- Front shell and grip of a replaceable surge cartridge, pulled from a live rack power strip by hand.
- Datum: the strip's face plane and the cartridge's centre; depths run backward.
- Holder: flat front at 1.5 mm depth; well 39.7 × 31.7 mm, floor at 16 mm. A groove in its right wall, 9 mm above centre, 1.9 mm wide and 2.0 mm deep, sets which way up it goes.
- Face opening: 59.5 × 37.4 mm.
- Screws: M2.5 countersunk, 25.25 mm left and right, in 5 mm bores. Thread engages from 8 to 12 mm depth. Each has a 4.5 mm clip whose front is at 7.1 mm; the screws must stay with the cartridge.
- Contents: board 35.8 × 27.8 × 1.6 mm, front at 11.3 mm, parts 20 mm high on it; a 2.8 mm light pipe 9.7 mm right, 6 mm up. Three pins run back from the board into the holder's contacts: two 4.5 mm right, 7 mm up and down, and one 8.5 mm right at centre height.
- A welded base closes it at 14.6 mm.
- 100 N push; 20,000 a year; flame-retardant.

The parts on the board reach 8.7 mm in front of the face. With 0.8 mm of air and a 1.5 mm wall, the block stands 11 mm proud, and its 39.2 × 31.2 mm sides give the fingers a grip.

One PC-ABS V0 moulding makes block, flange and skirt. The flange, 58.9 × 37 mm and 1.5 mm thick, lands on the holder's front and takes the push. The skirt guides the cartridge into the well with 0.25 mm of play. A rib on its right, 2 mm high and 1.4 mm wide, matches the groove, so it can't go in upside down.

Six ribs inside stop 0.2 mm short of the board and back it when the pins are pushed in. A short collar behind each screw hole stops the clip after 4.5 mm of travel. The thread is 4 mm deep, so the screw is free by then but stays in the cover. The hollow opens to the rear and has draft, so a plain core forms it.

The model, in CadQuery:

```python
"""Surge cover."""

import math

import cadquery as cq

DRAFT, ROUND = 0.5, 0.3  # on moulded walls, and in their inside corners
PLAY, FIT = 0.2, 0.1  # a side, for pieces that slide and pieces that are seated
OPENING = 37.4  # height of the face opening
PLATE_H, SEAM = OPENING - 2 * PLAY, 0.3
SKIN = 1.5
TONGUE_FRONT = -1.5
PIN_SPAN = 14
PIN_OFFSET = 4
POLES = [(-PIN_OFFSET / 2, -PIN_SPAN / 2), (-PIN_OFFSET / 2, PIN_SPAN / 2), (PIN_OFFSET / 2, 0)]  # L, N, E
COVER_W, BLOCK_W, BLOCK_H, BLOCK_R, BLOCK_EDGE = 58.9, 39.2, 31.2, 1.5, 0.8
BLOCK_T = 11
LAMP_AT = (9.7, 6)
SCREW_SPAN = 50.5
HEAD_D = 5
SCREWS = [(-SCREW_SPAN / 2, 0), (SCREW_SPAN / 2, 0)]
DOCK_X = 6.5
DOCK_Z = -16
KEY_L = 2
KEY_W = 1.4
KEY_Y = 9
BASE_T = 1.2
BOARD_T = 1.6
LEAD_ROOM = 1.7
SKIRT_Z = DOCK_Z + PLAY + BASE_T
BOARD_Z = SKIRT_Z + LEAD_ROOM
HOLLOW_W, HOLLOW_H = BLOCK_W - 2 * SKIN, BLOCK_H - 2 * SKIN
COVER_RIB, COVER_RIB_L, COVER_RIB_SPAN = 1.1, 1.2, 19
PIPE_D = 2.8
PINS = [(DOCK_X + x, y) for x, y in POLES]
SCREW_D = 2.5
SCREW_PITCH = 0.45
SCREW_TURNS = 10
BORE_D = 5
CLIP_Z = -7.6
CLIP_T = 0.5
COLLAR_Z = CLIP_Z + CLIP_T + SCREW_TURNS * SCREW_PITCH


def level(z):
    return cq.Workplane("XY", origin=(0, 0, z))


def rounded_rect(width, height, radius):
    return cq.Sketch().rect(width, height).vertices().fillet(radius)


def skirt():
    """The cartridge's outline in the well; a rib on its right side keys it against going in upside down."""
    depth = SKIRT_Z - TONGUE_FRONT
    body = level(TONGUE_FRONT).placeSketch(rounded_rect(BLOCK_W, BLOCK_H, BLOCK_R)).extrude(depth, taper=DRAFT)
    key = level(TONGUE_FRONT).center(BLOCK_W / 2, KEY_Y).rect(2 * KEY_L, KEY_W).extrude(depth, taper=DRAFT)
    return body.union(key)


def cover_hollow():
    """The room for the board, with the ribs that back it."""
    hollow = (
        level(SKIRT_Z)
        .placeSketch(rounded_rect(HOLLOW_W, HOLLOW_H, 0.6))
        .extrude(BLOCK_T - SKIN - SKIRT_Z, taper=DRAFT)
        .faces(">Z")
        .edges()
        .fillet(ROUND)
    )
    # the ribs are drawn at their thick end and narrow towards the board
    rib_h = BLOCK_T - BOARD_Z - BOARD_T
    spread = 2 * rib_h * math.tan(math.radians(DRAFT))
    rib_top = BOARD_Z + BOARD_T + PLAY + rib_h
    end_ribs = (
        level(rib_top)
        .pushPoints([(PINS[0][0], -HOLLOW_H / 2), (PINS[0][0], HOLLOW_H / 2)])
        .rect(COVER_RIB + spread, 2 * COVER_RIB_L + spread)
        .extrude(-rib_h, taper=DRAFT)
    )
    side_ribs = (
        level(rib_top)
        .rarray(HOLLOW_W, COVER_RIB_SPAN, 2, 2)
        .rect(2 * COVER_RIB_L + spread, COVER_RIB + spread)
        .extrude(-rib_h, taper=DRAFT)
    )
    return hollow.cut(end_ribs).cut(side_ribs)


plate = (
    level(0)
    .placeSketch(rounded_rect(COVER_W, PLATE_H, BLOCK_R))
    .extrude(TONGUE_FRONT)
    .faces(">Z")
    .edges()
    .chamfer(SEAM)
)
block = (
    level(0)
    .placeSketch(rounded_rect(BLOCK_W, BLOCK_H, BLOCK_R))
    .extrude(BLOCK_T, taper=DRAFT)
    .faces(">Z")
    .edges()
    .chamfer(BLOCK_EDGE)
)
# where the block rises from the plate
root = cq.selectors.BoxSelector(
    (-BLOCK_W / 2 - 0.1, -BLOCK_H / 2 - 0.1, -0.01),
    (BLOCK_W / 2 + 0.1, BLOCK_H / 2 + 0.1, 0.01),
)
cover = plate.union(block).edges(root).fillet(ROUND)

# the skirt guides the cartridge into the well
cover = cover.union(skirt())

# collars that stop the clips
collars = level(TONGUE_FRONT).pushPoints(SCREWS).circle(BORE_D / 2 - PLAY).extrude(COLLAR_Z - TONGUE_FRONT)
cover = cover.union(collars).cut(cover_hollow())

cover = (
    cover.copyWorkplane(level(0))
    .pushPoints(SCREWS)
    .cskHole(SCREW_D + 2 * FIT, HEAD_D, 90, depth=-COLLAR_Z)
    .copyWorkplane(level(BLOCK_T))
    .pushPoints([LAMP_AT])
    .hole(PIPE_D, SKIN)
)

result = cover
```
